One insulating rail a transformer, 400 a year, carries seven field terminals in the cool air below the coils, between side panels 1056 mm apart. Along its bolt line, measured from the unit's middle with left negative, steel brackets take pairs of M10 bolts at -455/-425, -150/-120 and 425/455 mm; supply terminals, 40 mm wide on one M10 each, sit at -335, -65 and 205 mm with their backs 17 mm in front of the bracket faces; load bars on one M10 each sit at -240, 30 and 300 mm, 20 mm in front, and may stand 4 mm off their place; the neutral hangs behind on two M10 at 120 and 150 mm. Installers push cables with 300 N in any direction, 151 mm below the bolt line at the supply terminals, which must not turn.

Seven terminals at different potentials share one support, so the support itself is the insulator: GPO-3 laminate, 980 × 50 × 20 mm, sawn and milled from flat stock. A straight bar needs no mould at 400 a year.

**Seats.** A supply terminal has only one bolt. It lies in a slot 3 mm deep and 40.4 mm wide across the rail's full height. A sideways push gives 300 × 151 = 45,300 N·mm, which the slot's walls resist with about 45,300 / 33 = 1.4 kN at each end.

**Holes.** Eleven are 11 mm. The three for the load bars are 14 mm; with the same hole in the bar, an M10 bolt allows 2 + 2 = 4 mm of error.

**Strength.** The longest span is 545 mm between bolts. A 300 N push at the 205 mm terminal bends it by 300 × 325 × 220 / 545 = 39,400 N·mm. The seat and hole leave 39 × 17² / 6 = 1880 mm³, so 21 MPa. Twist comes on top and is still to be tested.

The part in FreeCAD (millimetres):

```python
"""Lower rail. It carries all seven field terminals, in the cool air under the coils."""

import FreeCAD as App
import Part
from FreeCAD import Vector

LEG_PITCH = 270
LEG_YS = (-LEG_PITCH, 0, LEG_PITCH)
BAR_Y = 30
FLOAT_HOLE = 14  # for M10 under wide washers, in both halves of a joint: a coil's bar may stand 4 off its place
X0_Y = 135
H_Y = -65
H_WIDTH = 40
RAIL_THICK = 20
RAIL_HEIGHT = 50
RAIL_LENGTH = 980
SEAT_DEPTH, SEAT_PLAY = 3, 0.4
BRACKET_YS = (-440, -135, 440)
BRACKET_PITCH = 30
M10_CLEAR = 11
BOTH = (-1, 1)
BOLT_PAIR = [s * BRACKET_PITCH / 2 for s in BOTH]
BRACKET_BOLT_YS = [y + v for y in BRACKET_YS for v in BOLT_PAIR]
X0_RAIL_YS = [X0_Y + v for v in BOLT_PAIR]
X_YS = [y + BAR_Y for y in LEG_YS]
H_YS = [y + H_Y for y in LEG_YS]


def flat_bar(thickness, width, top, bottom, holes):
    """A flat that stands with its back on x = 0; holes as y, z, diameter."""
    bar = Part.makeBox(thickness, width, top - bottom, Vector(0, -width / 2, bottom))
    drills = [
        Part.makeCylinder(hole / 2, thickness + 2, Vector(-1, y, z), Vector(1, 0, 0))
        for y, z, hole in holes
    ]
    return bar.cut(drills)


holes = [(y, 0, M10_CLEAR) for y in H_YS + X0_RAIL_YS + BRACKET_BOLT_YS] + [(y, 0, FLOAT_HOLE) for y in X_YS]
rail = flat_bar(RAIL_THICK, RAIL_LENGTH, RAIL_HEIGHT / 2, -RAIL_HEIGHT / 2, holes)

# seats keep the H terminals from turning on their bolts
seat_width = H_WIDTH + SEAT_PLAY
seats = [
    Part.makeBox(
        SEAT_DEPTH, seat_width, RAIL_HEIGHT,
        Vector(RAIL_THICK - SEAT_DEPTH, y - seat_width / 2, -RAIL_HEIGHT / 2),
    )
    for y in H_YS
]

result = rail.cut(seats)
Part.show(result)
```
